Datum: output axis at the housing's joint plane; x toward the motor, z toward the wheel, mm.
- Wheel-side half of a greased gearbox housing for a toy-size robot car, opened in lessons.
- Other half: pegs 1.7 x 2 high at (-8.3, ±8.3); pilot holes for 1.7 x 12 tapping screws at (23, ±5.2).
- Output shaft: 7 mm journal up to z 10, thrust collar at z 7.65, 0.15 end play.
- Fixed gear pin: 2 mm at x 11.25, starting at z -8.2, 17.5 to 18.5 long; its gear ends at z 7.65.
- Largest gear: 18.8 across, on the output axis, near z 0.
- Motor: 20 mm round, flats at z ±7.5, front at x 26, nose 6 mm. A soft strap, 1 mm thick with a 4.4 x 3.1 window, must latch at x 31.
- Mounting bolts: M3 at (20.4, ±8.75).
- Loads: 80 N mm at the shaft, up to 16 N on its bearing at stall.
- Quantity: 8,000 a year.

The largest gear sets the housing. Its 9.4 mm radius, 0.6 mm of air and a 1.3 mm wall give a height of 22.6 mm. I mould it in ABS with everything drawing along z, so the tool needs no slides; outer walls lean 0.6 degrees.

- **Bearing.** The shaft runs directly in a 7.1 mm bore, with a boss inside that takes the collar's thrust at z 7.8. At 16 N the bore sees about 1 MPa, so no bush is needed.
- **Pin seat.** A blind 2.06 mm bore ends at z 10.45. The longest pin ends at 10.3, so it never holds the halves apart. A 0.6 mm chamfer finds the tip of a leaning pin as the case closes.
- **Joint.** Peg holes line up the halves. The two screws sit 1.6 mm deep in the outer face.
- **Motor.** The cradle runs to x 37 and holds the can by its flats. A ramped hook, 0.9 mm high, catches the strap's window.

The model, in CadQuery:

```python
"""Outer case."""

from math import cos, radians, sin, tan
import cadquery as cq

DRAFT = 1
LEAN = tan(radians(DRAFT))
LEAD_IN = 0.3  # chamfer at the mouth of a bore or seat
CASE_TAIL, CASE_NOSE, CRADLE_END = -11.2, 26, 37
CASE_H, CASE_W, CASE_WALL, CASE_CORNER, CASE_DRAFT = 22.6, 18.6, 1.3, 5, 0.6
CRADLE_W, HOOK_X, HOOK_L, HOOK_W, HOOK_H = 17.2, 31, 2.5, 4, 0.9
BOLT_X, BOLT_PITCH, BOLT_HOLE, CASE_BOSS_D = 20.4, 17.5, 3.1, 5.2  # TT gearmotor mounting holes
CASE_SCREW_X, CASE_SCREW_PITCH, CASE_SCREW_SINK = 23, 10.4, 1.6
CASE_SCREW_HOLE = 1.8
CASE_SCREW_SEAT = 3.4
CASE_LEAN = tan(radians(CASE_DRAFT))
PEG_AT = 8.3
PEG_D = 1.7
TAB_L, TAB_W, TAB_T, TAB_HOLE = 5, 5, 2.5, 2.6
JOURNAL_D = 7
JOURNAL_END = 10
JOURNAL_PLAY = 0.1
PIN_PLAY = 0.06
MODULE = 0.5
SMALL_TEETH = 15
LARGE_TEETH = 30
GEAR_PIN_X = MODULE * (SMALL_TEETH + LARGE_TEETH) / 2
PIN_D = 2
GEAR_PIN_L = 18
GEAR_PIN_FOOT = -8.2
GEAR_HUB_D = 4.4
GEAR_PIN_ROOM = 0.65  # over the pin's end, as ISO 2338 lets it be 0.5 longer
GEAR_PIN_ROOF = GEAR_PIN_FOOT + GEAR_PIN_L + GEAR_PIN_ROOM
THRUST_HIGH = 7.8
CAN_D = 20
CAN_FLATS = 15
CAN_L = 20
NOSE_D = 6


def row(ways, x, y, turn, pitch):
    steps = [(k - (ways - 1) / 2) * pitch for k in range(ways)]
    return [(x + s * cos(radians(turn)), y + s * sin(radians(turn))) for s in steps]


BOLTS = row(2, BOLT_X, 0, 90, BOLT_PITCH)
CASE_SCREWS = row(2, CASE_SCREW_X, 0, 90, CASE_SCREW_PITCH)
PEGS = row(2, -PEG_AT, 0, 90, 2 * PEG_AT)


def flatted(diameter, side):
    """A round bar along x, cut to this side view in x and z."""
    view = cq.Workplane("XZ").polyline(side).close().extrude(diameter, both=True)
    return cq.Workplane("YZ").circle(diameter / 2).extrude(CRADLE_END + CAN_L).intersect(view)


def cones(points, bottom, top, height, z=0):
    """Upright cones that stand at these points."""
    cone = cq.Solid.makeCone(bottom, top, height)
    return cq.Workplane(origin=(0, 0, z)).pushPoints(points).eachpoint(lambda at: cone.moved(at), True)


def rims(part, diameter):
    """The round edges of this diameter, lowest first."""
    return (
        part.edges("%CIRCLE")
        .filter(lambda e: abs(2 * e.radius() - diameter) < 0.001)
        .sort(lambda e: e.Center().z)
    )


def motor_pocket():
    """The room for the motor's can; its end leans by the draft, and the can seats at its flats."""
    flat, seat = (CAN_FLATS + 0.1) / 2, CAN_FLATS / 2 - 1
    end = CASE_NOSE - CASE_WALL + CAN_L
    return flatted(
        CAN_D + 0.1,
        [
            (CASE_NOSE + CASE_LEAN * (-flat - seat), -flat),
            (end, -flat),
            (end, flat),
            (CASE_NOSE + CASE_LEAN * (flat - seat), flat),
        ],
    )


def case_half():
    """What both halves of the gear case share, on the side of +z."""
    half, length = CASE_W / 2, CASE_NOSE - CASE_TAIL
    floor, middle = half - CASE_WALL, (CASE_NOSE + CASE_TAIL) / 2
    outline = cq.Sketch().rect(length, CASE_H).vertices("<X").fillet(CASE_CORNER).reset()
    outside = cq.Workplane(origin=(middle, 0, 0)).placeSketch(outline).extrude(half, taper=CASE_DRAFT)
    inline = (
        cq.Sketch()
        .rect(length - 2 * CASE_WALL, CASE_H - 2 * CASE_WALL)
        .vertices("<X")
        .fillet(CASE_CORNER - CASE_WALL)
        .reset()
    )
    room = cq.Workplane(origin=(middle, 0, 0)).placeSketch(inline).extrude(floor, taper=CASE_DRAFT)
    case = (
        outside.cut(room)
        .edges(cq.selectors.BoxSelector((-100, -100, floor - 0.01), (100, 100, floor + 0.01)))
        .fillet(CASE_WALL / 3)
        .union(cones(CASE_SCREWS, CASE_BOSS_D / 2 - 0.1, CASE_BOSS_D / 2 + 0.05, floor))
        .union(cones(BOLTS, CASE_BOSS_D / 2 - 0.1, CASE_BOSS_D / 2 + 0.05, floor))
        .union(cones(PEGS, 1.85, 2, floor))
        .intersect(outside)
    )

    # motor cradle
    start, top = CASE_NOSE - CASE_WALL / 2, CRADLE_W / 2
    cradle = flatted(
        CASE_H - 0.3,
        [(start, 0), (CRADLE_END, 0), (CRADLE_END - LEAN * top, top), (start, top)],
    )
    nose = cq.Workplane("YZ", origin=(BOLT_X - 1, 0, 0)).circle(NOSE_D / 2 + 0.05).extrude(CAN_L)
    hook = (
        cq.Workplane("XZ")
        .polyline([(HOOK_X, top), (HOOK_X + HOOK_L, top), (HOOK_X + 0.9, top + HOOK_H), (HOOK_X, top + HOOK_H)])
        .close()
        .extrude(HOOK_W / 2, both=True)
    )
    tab = (
        cq.Workplane(origin=(CASE_TAIL - TAB_L / 2 + 0.4, 0, 0))
        .box(TAB_L + 0.8, TAB_W, TAB_T / 2, centered=(True, True, False))
        .edges("|Z")
        .fillet(0.6)
        .faces(">Z")
        .workplane()
        .hole(TAB_HOLE)
    )
    case = case.union(cradle).cut(motor_pocket()).cut(nose).union(hook).union(tab)

    # bearing of the output shaft
    bearing = (
        cq.Workplane(origin=(0, 0, THRUST_HIGH))
        .circle(JOURNAL_D / 2 + CASE_WALL)
        .extrude(JOURNAL_END - THRUST_HIGH)
    )
    bore = cq.Workplane().circle((JOURNAL_D + JOURNAL_PLAY) / 2).extrude(CASE_H)
    case = case.union(bearing).cut(bore)
    case = rims(case, JOURNAL_D + JOURNAL_PLAY)[0].chamfer(LEAD_IN)
    return case.cut(cones(BOLTS, BOLT_HOLE / 2 + half * CASE_LEAN, BOLT_HOLE / 2, half))


hub = cones([(GEAR_PIN_X, 0)], GEAR_HUB_D / 2, GEAR_HUB_D / 2 - 0.15, CASE_W / 2 + 2 - THRUST_HIGH, THRUST_HIGH)
pin_hole = (
    cq.Workplane(origin=(GEAR_PIN_X, 0, THRUST_HIGH))
    .circle((PIN_D + PIN_PLAY) / 2)
    .extrude(GEAR_PIN_ROOF - THRUST_HIGH)
)
case = case_half().union(hub).cut(pin_hole)
case = rims(case, PIN_D + PIN_PLAY)[0].chamfer(2 * LEAD_IN)  # wide enough to find the tip of a leaning pin

screw_seats = (
    cq.Workplane(origin=(0, 0, CASE_W / 2))
    .pushPoints(CASE_SCREWS)
    .circle(CASE_SCREW_SEAT / 2)
    .extrude(-CASE_SCREW_SINK)
)
case = (
    case.cut(cones(CASE_SCREWS, CASE_SCREW_HOLE / 2 + CASE_W / 2 * CASE_LEAN, CASE_SCREW_HOLE / 2, CASE_W / 2))
    .cut(screw_seats)
    .cut(cones(PEGS, PEG_D / 2 + 0.06, PEG_D / 2 - 0.02, CASE_W / 2 - 2 * CASE_WALL))
)
case = rims(case, PEG_D + 0.12).chamfer(LEAD_IN)

result = case
```
